- Advances a seedling tray by one row: it turns a ratchet one tooth, then locks it.
- Datum: pawl pivot; (forward, up) in mm, at rest.
- Pivot: shoulder screw 7.96 diameter, 5.3 long, on a lever that draws it back about 23 mm and returns it.
- Ratchet: axis at (106.3, −43.1), ten teeth, 64 outside diameter, 8.2 deep, 8 wide. The tooth root to be engaged is at (112.9, −20.2).
- Fixed stop above: 16 mm square bar, centre (97.3, 1.3), its sides tilted 28° down towards the front. At rest it must keep the pawl from lifting.
- Loads: 160 to 210 N when driving; a shock of about 60 N·m on the ratchet when the drum is caught.
- No spring is provided.
- Dust and wet soil. 300 a year.

The shock sets the material. The caught drum runs on ahead of the nose, so the nose takes only the driving load. The edge of the following tooth comes up under the pawl, about 19 mm behind the nose, and presses it against the fixed stop. That push is square to the underside and passes 20.7 mm from the ratchet's axis, so sixty newton-metres make it 2.9 kN. On a pawl 5 mm thick that is 580 N per millimetre of edge, with grit. At the plate's yield of about 1200 MPa the edge beds in to a strip 0.5 mm wide and no further. Laser-cut 450 HB plate takes that without heat treatment. Only the 8 mm pivot hole is reamed.

At 5 mm the pawl turns freely under the 5.3 mm shoulder, and it stays within the ratchet's width.

The nose lies about 113 mm ahead of the pivot, so the pawl's own weight drops it into the next tooth.

The back near the nose runs parallel to the fixed stop, 0.4 mm under it. At rest the pawl can't rise, and the following tooth can't slip past. When the lever draws it back, the nose leaves the stop and can ride over a tooth.

The pivot end is an 18 mm round.

CAD program (build123d, mm):

```python
"""Pawl."""

import math
from build123d import *

SUB = Mode.SUBTRACT
O = Vector(0, 0)


def polar(r, angle):
    return Vector(r * math.cos(math.radians(angle)), r * math.sin(math.radians(angle)))


TRAY_L = 590
ROWS = 16
ROW_PITCH = 36.6
TRAY_TOP, SLOPE = Vector(466, 1208), 50  # upper edge of the loaded tray's rim
PICK_S = (TRAY_L + (ROWS - 1) * ROW_PITCH) / 2  # down the slope to the row that is picked
FEED_RODS = 10
FEED_DEPTH = 36
FEED_R = FEED_RODS * ROW_PITCH / 2 / math.pi
FEED_S = PICK_S - ROW_PITCH / 2 + 0.3
DRUM = TRAY_TOP + polar(FEED_S, -SLOPE) + polar(-FEED_DEPTH - FEED_R, 90 - SLOPE)
RATCHET_R = 32
RATCHET_DEEP = 8.2
FEED_PIVOT = Vector(642, 612)
FEED_ARM = 142
PAWL_PIVOT = FEED_PIVOT + Vector(0, FEED_ARM + 14)
RATCHET_TURN = 74
PAWL_TIP = DRUM + polar(RATCHET_R - RATCHET_DEEP, RATCHET_TURN) + polar(0.3, 122)
PAWL_NOSE = PAWL_TIP + polar(3.5, 88)
PAWL_BACK = 152


def flat(wire):
    face = Face(wire)
    return Sketch([face if face.normal_at().Z > 0 else -face])


def rounded_line(points, radii, close=False):
    """A line through points, each corner rounded by its radius."""
    points, ends, edges = [Vector(p) for p in points], [], []
    for k, (p, r) in enumerate(zip(points, radii)):
        if not r or not close and k in (0, len(points) - 1):
            ends.append((p, None, p))
            continue
        u, v = (points[k - 1] - p).normalized(), (points[(k + 1) % len(points)] - p).normalized()
        half = math.acos(u.dot(v)) / 2
        ends.append((p + u * (r / math.tan(half)), p + (u + v).normalized() * (r / math.sin(half) - r), p + v * (r / math.tan(half))))
    for k, (a, mid, b) in enumerate(ends):
        if mid is not None:
            edges.append(Edge.make_three_point_arc(a, mid, b))
        if (close or k < len(ends) - 1) and (ends[(k + 1) % len(ends)][0] - b).length > 1e-6:
            edges.append(Edge.make_line(b, ends[(k + 1) % len(ends)][0]))
    return Wire(edges)


def outline(*corners, r=0):
    """A polygon; a corner (x, y, radius) has a radius of its own."""
    corners = [(c.X, c.Y) if isinstance(c, Vector) else c for c in corners]
    return flat(rounded_line([c[:2] for c in corners], [c[2] if len(c) > 2 else r for c in corners], close=True))


def disc(d, at=O):
    return flat(Wire.make_circle(d / 2)).moved(Pos(at))


def pierced(sketch, *cuts):
    """A sketch less other sketches and less holes (diameter, centre, centre, ...)."""
    with BuildSketch() as result:
        add(sketch)
        for cut in cuts:
            add([disc(cut[0], Vector(p)) for p in cut[1:]] if isinstance(cut, tuple) else cut, mode=SUB)
    return result.sketch


def united(*sketches):
    with BuildSketch() as result:
        add(list(sketches))
    return result.sketch


tip, nose = PAWL_TIP - PAWL_PIVOT, PAWL_NOSE - PAWL_PIVOT
with BuildPart() as pawl:
    extrude(pierced(united(disc(18), outline((0, -5), tip + polar(40, 160), (tip.X, tip.Y, 0.8), (nose.X, nose.Y, 0.8), nose + polar(46, PAWL_BACK), (0, 7), r=3)), (8, O)), 5)

result = pawl.part
```
